The video antenna of a quadcopter needs a support at the tail that survives when the craft, 2 kg loaded, tips over onto it. Heights are from the top deck; y runs toward the tail from the craft's centre.

The deck is 2.5 mm thick, 30 mm wide at the tail, and ends at y = 91. Countersunk M3 screws go down at (±10, 86) into standoffs.

The antenna stands 147 mm above the support's top face, on an SMA socket centred at y = 109, height 37.4, leaning back 21°. The socket comes from below. Its 8 mm hexagon must not turn, and its 1/4-36 thread can spare 2 mm for the wall. Its cable loops up from behind the deck. Below height 20, battery leads stay ahead of y = 79.

Rotor discs pass 22.6 mm from the centre line on each side. We sell 20,000 a year.

The antenna is a long lever, so a stiff bracket would break or pass the blow to the socket. Hard TPU gives way and springs back. Printing could make this shape, but at 20,000 a year a mould pays. It opens fore and aft. The socket's hole lies across that way, so a sliding pin along the antenna's axis forms it. The screw holes are drilled and countersunk afterwards.

A spine in front and a curved shell on each side rise from the foot to the crown. Between them are two windows in front and an opening behind, which save material and let the cable in. The legs flare into foot and crown, so that no sharp corner starts a tear.

The foot is 3 mm thick and nowhere more than 16.8 mm from the centre line, well inside the discs. Short skirts beside the deck, with 0.25 mm of play, help to locate it.

The crown is 3 mm thick. A channel 1 mm deep in its underside keys the socket's hexagon and leaves a 2 mm wall round the 6.5 mm hole.

CAD program (CadQuery, mm):

```python
"""Tower."""

import math
import cadquery as cq

PLATE_T = 2.5
LIP_T = 2
BAY = 25
BUTTON_H = 1.65
Z_LIP = BUTTON_H
Z_BOTTOM = Z_LIP + LIP_T
Z_ARM = Z_BOTTOM + PLATE_T
Z_TOP = Z_ARM + BAY
Z_DECK = Z_TOP + PLATE_T
M3_CLEAR = 3.2
SINK_D = 6  # DIN 7991 M3 countersunk head
TAIL_POST = (10, 86)
TAIL_HALF = [(15, 91, 5), (6, 91, 2), (4, 88.5, 2.2)]
TOWER_FRONT, TOWER_FOOT, FOOT_EDGE, CROWN_T, CROWN_EDGE, LEG_EDGE = 80, 3, 1, 3, 0.8, 0.6
TOWER_SOLE = [(16.8, TOWER_FRONT, 0.5), (16.3, 87.2, 5), (13.5, 92, 4)]
SKIRT, SKIRT_PLAY = [(TOWER_FRONT, -2.6), (82, -2.4), (86, 0)], 0.25  # on each side of the top plate: y and height
TOWER_NOTCH = [(4.3, 82.6, 1.2), (6.4, 95)]  # half of the gap in the foot, behind the spine
TOWER_SKIN = [[(5.4, -5.1, 2), (16, -2, 1), (15.3, 5.6, 5.2), (4, 5.8, 6)], [(4.3, -7.8, 2), (11.2, -2.2, 1), (9.8, 1.6, 2.5), (3.2, 5.6, 4.5)]]
TOWER_ROOM = [[(1.5, -2.6, 4), (3.9, -3.5, 0.5), (3.7, -8), (14.4, -8), (14, 3.9, 4), (7.6, 4.1, 0.8), (7.2, 9)],
              [(1.2, -5.5, 3), (2.8, -6.2, 0.5), (2.5, -10), (9.8, -10), (8.9, 0, 1), (7.3, 0.6, 0.7), (6.8, 9)]]
ROOM_BLEND = [(0, 0), (0.4, 0), (0.4, 0), (-0.2, 0), (-0.2, -0.1), (-0.9, -0.2), (-0.9, 0)]  # how far each of the room's corners moves where the legs flare
FLARE = [(-0.03, 2.1), (0, 1.3), (0.03, 0.6), (0.08, 0.1), (0.2, 0), (0.4, 0), (0.6, 0), (0.8, 0), (0.9, 0), (0.95, 0.1), (0.98, 0.45), (1, 1.1)]  # share of the legs' length, flare
LEG_RIMS = [(3.2, -6.4), (11.7, -3.1), (7.2, 4.8)]  # the sharp edges of spine and shells, halfway up
SMA_Y, SMA_Z, LEAN = 109, 71, 21
SMA_HOLE = 6.5
SMA_WEB = 2
SMA_KEY = [(0, -4.8), (4.1, -2.4), (4.2, 7)]


def rounded(plane, corners):
    """A closed outline on the plane from corners (x, y) or (x, y, radius)."""
    points, arcs = [cq.Vector(c[0], c[1]) for c in corners], []
    for k, corner in enumerate(corners):
        r = corner[2] if len(corner) > 2 else 0
        p = points[k]
        a = (points[k - 1] - p).normalized()
        b = (points[(k + 1) % len(points)] - p).normalized()
        half = a.getAngle(b) / 2
        back = r / math.tan(half)
        middle = p + (a + b).normalized() * (r / math.sin(half) - r) if r else None
        arcs.append((p + a * back, middle, p + b * back))
    outline = cq.Workplane(plane).moveTo(arcs[0][0].x, arcs[0][0].y)
    for k, (start, middle, end) in enumerate(arcs):
        if k:
            outline = outline.lineTo(start.x, start.y)
        if middle is not None:
            outline = outline.threePointArc((middle.x, middle.y), (end.x, end.y))
    return outline.close()


def whole(half):
    """A symmetric outline from its +x half."""
    return list(half) + [(-c[0], *c[1:]) for c in half[::-1] if c[0]]


def pair(place):
    return [(-place[0], place[1]), place]


def leaning(origin, angle):
    """A plane whose normal leans from +z towards +y."""
    a = math.radians(angle)
    return cq.Plane(origin, (1, 0, 0), (0, math.sin(a), math.cos(a)))


CROWN = leaning((0, SMA_Y, SMA_Z - Z_DECK), LEAN)


def section_plane(t):
    """The plane at that share of the way from the foot's top to the crown's underside."""
    foot, head = cq.Vector(0, TAIL_POST[1], TOWER_FOOT), CROWN.toWorldCoords((0, 0, -CROWN_T))
    return leaning(foot + (head - foot) * t, LEAN * min(t, 1))


def tower_section(halves, t, moves=()):
    """The outline at that share of the way from the foot's top to the crown's underside."""
    half = [[a + (b - a) * t for a, b in zip(low, high)] for low, high in zip(*halves)]
    for corner, (x, y) in zip(half, moves):
        corner[:2] = corner[0] + x, corner[1] + y
    return rounded(section_plane(t), whole(half)).val()


def tower_foot():
    depth = -SKIRT[0][1]
    below = (
        cq.Workplane("YZ")
        .polyline(SKIRT + [(SMA_Y, 0), (SMA_Y, -2 * depth), (TOWER_FRONT, -2 * depth)])
        .close()
        .extrude(2 * TOWER_SOLE[0][0], both=True)
    )
    plate = cq.Workplane("XY", origin=(0, TAIL_POST[1], -depth)).box(
        2 * (TAIL_HALF[0][0] + SKIRT_PLAY), 20, depth, centered=(True, True, False)
    )
    return (
        rounded(cq.Plane.XY((0, 0, -depth)), whole(TOWER_SOLE))
        .extrude(depth + TOWER_FOOT)
        .faces(">Z")
        .edges()
        .fillet(FOOT_EDGE)
        .cut(below)
        .cut(plate)
    )


def tower_blank():
    """It stands on the top plate, z = 0. A spine and two shells that curve round the screws grow from a skirted foot into the crown, which carries the antenna's socket."""
    skin = cq.Solid.makeLoft([tower_section(TOWER_SKIN, t) for t in (-0.02, 0.2, 0.45, 0.7, 0.95, 1.15)])
    room = cq.Solid.makeLoft([tower_section(TOWER_ROOM, t, [(x * flare, y * flare) for x, y in ROOM_BLEND]) for t, flare in FLARE])
    body = (
        cq.Workplane(obj=skin)
        .cut(cq.Workplane(CROWN).box(60, 60, 20, centered=(True, True, False)))
        .faces(">Z")
        .edges()
        .fillet(CROWN_EDGE)
        .cut(cq.Workplane(obj=room))
    )
    middle = section_plane(0.5)
    rims = [
        body.edges(cq.selectors.NearestToPointSelector(middle.toWorldCoords((x, y, 0)).toTuple())).val()
        for rim in LEG_RIMS
        for x, y in pair(rim)
    ]
    web = leaning(CROWN.toWorldCoords((0, 0, -SMA_WEB)), LEAN)
    return (
        body.newObject(rims)
        .fillet(LEG_EDGE)
        .union(tower_foot())
        .cut(rounded("XY", whole(TOWER_NOTCH)).extrude(TOWER_FOOT))
        .cut(cq.Workplane(CROWN).circle(SMA_HOLE / 2).extrude(-SMA_WEB))
        .cut(rounded(web, whole(SMA_KEY)).extrude(SMA_WEB - CROWN_T))
    )


result = (
    tower_blank()
    .copyWorkplane(cq.Workplane("XY", origin=(0, 0, TOWER_FOOT)))
    .pushPoints(pair(TAIL_POST))
    .cskHole(M3_CLEAR, SINK_D, 90, depth=TOWER_FOOT)
)
```
